The wrist hub turns the hand of a wafer robot in vacuum. A belt drives it, and the hand is bolted on top. Zero is the hub's lower end.

- Bearings: two, 12 x 24 x 6 mm, 22 mm over both, the lower one flush with zero. Their inner rings sit on a fixed post with a spacer between.
- Belt: HTD 5M, 9 mm wide, middle at 8 mm, 42 teeth, upper edge guided here.
- Forearm cover: at 18.5 to 21.5 mm, with a 46 mm hole. The gap should be narrow, to keep particles in.
- Hand: rests at 24.5 mm, has a 27 mm bore, and takes four M4 screws on a 37 mm circle at 45 degrees, through slots that let it turn 4.6 degrees each way.

The hand and its 4 kg load tilt the hub with 3.9 N m and turn it with up to 4 N m. Quantity: 150 a year.

I put pulley and hub in one piece, so the only joint that could slip between belt and hand is the hand's own. Its four screws, at 1.5 kN each and a friction of 0.15, hold over 16 N m at their radius of 18.5 mm, against the 4 N m. It is turned from 6061, and the teeth are milled.

Each bearing has its own 6 mm deep location against a 21.5 mm land, one from each end. Their middles are 16 mm apart, so 3.9 N m puts about 245 N on each. The upper seat runs on to the top, so that the bearing can be pushed in from there.

The toothed face is 10.5 mm long, with a 69.5 mm flange above it, 0.5 mm from the belt. Over the flange the hub is 44 mm across and passes the cover with 1 mm all round. That diameter leaves 1.5 mm outside the M4 threads, which are 8 mm deep.

A spigot of just under 27 mm, 3 mm high, centres the hand. It has no dowel, so the hand can still be turned to its heading before the screws are tightened.

The model, in CadQuery:

```python
"""Wrist hub."""

import math
import cadquery as cq

PITCH = {3: 0.5, 4: 0.7, 5: 0.8, 6: 1.0}  # ISO metric coarse
SLIP = 0.04
GRIP = 0.02
DRILL_POINT = 0.3  # of a 118 degree drill, times its diameter
BELT_PITCH = 5
BELT_LAND = 0.57
LIGHT_BELT = 9
BELT_PLAY = 0.5
GROOVE_RADIUS, GROOVE_DEPTH = 1.5, 2.1  # the teeth's edges are broken as they are cut and drawn sharp
B6901 = (12, 24, 6)


def pitch_radius(teeth):
    return teeth * BELT_PITCH / (2 * math.pi)


def over_teeth(teeth):
    return round(2 * (pitch_radius(teeth) - BELT_LAND), 2)


def groove_centre(teeth):
    return over_teeth(teeth) / 2 - GROOVE_DEPTH + GROOVE_RADIUS


def grooves(teeth, z, height):
    """The gaps between a pulley's teeth; the first lies on +x."""
    return (
        cq.Workplane("XY", origin=(0, 0, z))
        .polarArray(groove_centre(teeth) + 0.5, 0, 360, teeth)
        .slot2D(1 + 2 * GROOVE_RADIUS, 2 * GROOVE_RADIUS)
        .extrude(height)
    )


BIG_TEETH = 42
LINK_GAP = 3
COVER_THICK = 3
UPPER_HEIGHT = 44
FORE_HEIGHT = 33
FORE_LEDGE = 15
FORE_Z = UPPER_HEIGHT + COVER_THICK + LINK_GAP
HAND_Z = FORE_Z + FORE_HEIGHT + COVER_THICK + LINK_GAP
POST_FLANGE = (34, 5)
POST_COLLAR = (15, 1.5)
POST_FOOT = POST_FLANGE[1] + POST_COLLAR[1]
WRIST_POST_Z = 8
WRIST_HUB_Z = FORE_Z + WRIST_POST_Z + POST_FOOT
FORE_FACE = 10.5
FORE_BELT_Z = FORE_Z + FORE_LEDGE + 7.5
HUB_D = 44
HUB_SEAT = B6901[1] - GRIP / 2
HUB_LAND = 21.5
HAND_PILOT = 27
HUB_SCREWS = 37
WRIST_SPAN = 22
BIG_RIM = (69.5, 1)
WRIST_NOSE = FORE_BELT_Z + LIGHT_BELT / 2 + BELT_PLAY - FORE_FACE - WRIST_HUB_Z

EDGE, RIM_EDGE, LAND_EDGE = 0.4, 0.3, 0.35  # chamfers
NOSE_R = 30 / 2
TEETH_R = over_teeth(BIG_TEETH) / 2
RIM_R = BIG_RIM[0] / 2
HUB_R = HUB_D / 2
PILOT_R = (HAND_PILOT - SLIP) / 2
SEAT_R = HUB_SEAT / 2
LAND_R = HUB_LAND / 2

RIM_Z = WRIST_NOSE + FORE_FACE
RIM_TOP = RIM_Z + BIG_RIM[1]
HUB_TOP = HAND_Z - WRIST_HUB_Z
TOP = HUB_TOP + 3
LAND_Z = B6901[2]
LAND_TOP = WRIST_SPAN - B6901[2]

outside = [
    (NOSE_R - EDGE, 0),
    (NOSE_R, EDGE),
    (NOSE_R, WRIST_NOSE),
    (TEETH_R - EDGE, WRIST_NOSE),
    (TEETH_R, WRIST_NOSE + EDGE),
    (TEETH_R, RIM_Z),
    (RIM_R - RIM_EDGE, RIM_Z),
    (RIM_R, RIM_Z + RIM_EDGE),
    (RIM_R, RIM_TOP - RIM_EDGE),
    (RIM_R - RIM_EDGE, RIM_TOP),
    (HUB_R, RIM_TOP),
    (HUB_R, HUB_TOP - EDGE),
    (HUB_R - EDGE, HUB_TOP),
    (PILOT_R, HUB_TOP),
    (PILOT_R, TOP - EDGE),
    (PILOT_R - EDGE, TOP),
]
inside = [
    (SEAT_R + EDGE, 0),
    (SEAT_R, EDGE),
    (SEAT_R, LAND_Z),
    (LAND_R + LAND_EDGE, LAND_Z),
    (LAND_R, LAND_Z + LAND_EDGE),
    (LAND_R, LAND_TOP - LAND_EDGE),
    (LAND_R + LAND_EDGE, LAND_TOP),
    (SEAT_R, LAND_TOP),
    (SEAT_R, TOP - EDGE),
    (SEAT_R + EDGE, TOP),
]

# hand screws
THREAD, DEPTH = 4, 8
PILOT = round(THREAD - PITCH[THREAD], 1)
PILOT_DEPTH = DEPTH + 2 * PITCH[THREAD]
tapped = (
    cq.Workplane("XZ")
    .polyline([
        (0, 0),
        (THREAD / 2, 0),
        (THREAD / 2, -DEPTH),
        (PILOT / 2, -DEPTH),
        (PILOT / 2, -PILOT_DEPTH),
        (0, -PILOT_DEPTH - DRILL_POINT * PILOT),
    ])
    .close()
    .revolve(360, (0, 0, 0), (0, 1, 0))
    .val()
)
hand_screws = (
    cq.Workplane("XY", origin=(0, 0, HUB_TOP))
    .polarArray(HUB_SCREWS / 2, 45, 360, 4)
    .eachpoint(lambda loc: tapped.moved(loc))
)

result = (
    cq.Workplane("XZ")
    .polyline(outside + inside[::-1])
    .close()
    .revolve(360, (0, 0, 0), (0, 1, 0))
    .cut(grooves(BIG_TEETH, WRIST_NOSE, FORE_FACE))
    .cut(hand_screws)
)
```
